Behind the motor of a robot joint sits a brake, 56 mm across, and on its back this piece must hold an encoder, a slip ring and the bearing of a thin tube that turns with the joint. Taking the brake's back as zero, its bore is 22 mm and its turning hub ends 5 mm inside; four M3 screws pass through it into the motor on a 50 mm circle. The bearing is a 688, 8 × 16 × 5 mm. The encoder has a 36 mm pilot 2 mm long and two M3 screws on a 43.8 mm circle; the slip ring has two legs with M3 screws on the same circle, 70° further round. Loads are only the weight of these parts, and the tube turns at 45°/s at most. It works indoors, at 300 a year.

What matters is that the encoder and the tube's bearing share one axis, so both seats are bored in one chucking. That makes it a turned piece, in 6061, drilled and tapped afterwards.

The plate is 56 mm across, like the brake, and 4 mm thick. A boss of 21.96 mm enters the brake's bore and centres the mount. It is 4 mm long, which keeps 1 mm from the turning hub, and it houses most of the bearing, so the stack grows by the plate alone. A ledge 0.85 mm thick stops the bearing; it bears hardly any thrust.

The encoder's recess is 2.15 mm deep for a 2 mm pilot, so the encoder rests on its ears and not on the bearing. The brake's own four screws, made longer, hold the mount too.

The part in build123d (millimetres):

```python
"""Heavy encoder mount."""

import math
from collections import namedtuple
from types import SimpleNamespace as Sizes
from build123d import *

Ring = namedtuple("Ring", "r angles")  # a bolt circle: its radius, and the angle of each hole


def ring(r, count, start=0):
    return Ring(r, [start + k * 360 / count for k in range(count)])


CLEAR = {3: 3.4, 4: 4.5, 5: 5.5, 6: 6.6, 8: 9}
PLAY = 0.02
NIP = 0.15  # stays open under the encoder's pilot, so that the encoder rests on its ears and not on the bearing
LEAD, EDGE = 0.5, 0.3  # a lead-in chamfer, a broken edge
TUBE_D = 8
TUBE_BEARING = (TUBE_D, 16, 5)
BRAKE_PILOT = 22
MOUNT_T, MOUNT_BOSS, MOUNT_BORE = 4, 4, 14
ENCODER_D = 36
ENCODER_PILOT = 2
ENCODER_SCREWS = ring(21.9, 2, 20)
SLIP_RING_SCREWS = ring(ENCODER_SCREWS.r, 2, 90)
NEMA24 = Sizes(frame=24, side=60, corner=4, holes=ring(50 / math.sqrt(2), 4, 45), pilot=38.1, pilot_h=1.6, flange=6, shaft=14, rotor=36, screw=(4, 12),
               bearing=6003, seal=(17, 23, 3), drag=0.03, brake=Sizes(name="heavy", torque=1.3, od=56, holes=ring(25, 4, 45), grams=(135, 25)))


def polar(r, angle):
    return r * math.cos(math.radians(angle)), r * math.sin(math.radians(angle))


def spots(circle):
    return [polar(circle.r, a) for a in circle.angles]


def over(circle, z):
    """Places on a face that looks toward +z."""
    return [Pos(x, y, z) for x, y in spots(circle)]


def chamfered(corners):
    """Corners (r, z) or (r, z, chamfer) of a half section, as plain points."""
    points = []
    for k, (r, z, *size) in enumerate(corners):
        if not size:
            points.append((r, z))
            continue
        for r1, z1, *_ in (corners[k - 1], corners[(k + 1) % len(corners)]):
            share = size[0] / math.hypot(r1 - r, z1 - z)
            points.append((r + (r1 - r) * share, z + (z1 - z) * share))
    return points


def half_section(corners):
    with BuildSketch(Plane.XZ) as sketch:
        with BuildLine():
            Polyline(*chamfered(corners), close=True)
        make_face()
    return sketch.sketch


MOUNT_FLOOR = MOUNT_T - ENCODER_PILOT - NIP
MOUNT_LEDGE = MOUNT_FLOOR - TUBE_BEARING[2]


def mount_section(brake):
    boss, recess, seat = BRAKE_PILOT / 2 - PLAY, ENCODER_D / 2 + PLAY, TUBE_BEARING[1] / 2
    return [(MOUNT_BORE / 2, -MOUNT_BOSS), (boss, -MOUNT_BOSS, LEAD), (boss, 0), (brake.od / 2, 0, EDGE), (brake.od / 2, MOUNT_T, EDGE), (recess, MOUNT_T, EDGE), (recess, MOUNT_FLOOR),
            (seat, MOUNT_FLOOR, EDGE), (seat, MOUNT_LEDGE), (MOUNT_BORE / 2, MOUNT_LEDGE)]


brake = NEMA24.brake

with BuildPart() as mount:
    revolve(half_section(mount_section(brake)), Axis.Z)
    with Locations(*over(brake.holes, MOUNT_T)):
        Hole(CLEAR[3] / 2)
    with Locations(*over(ENCODER_SCREWS, MOUNT_T), *over(SLIP_RING_SCREWS, MOUNT_T)):
        Hole(1.5)

result = mount.part
```
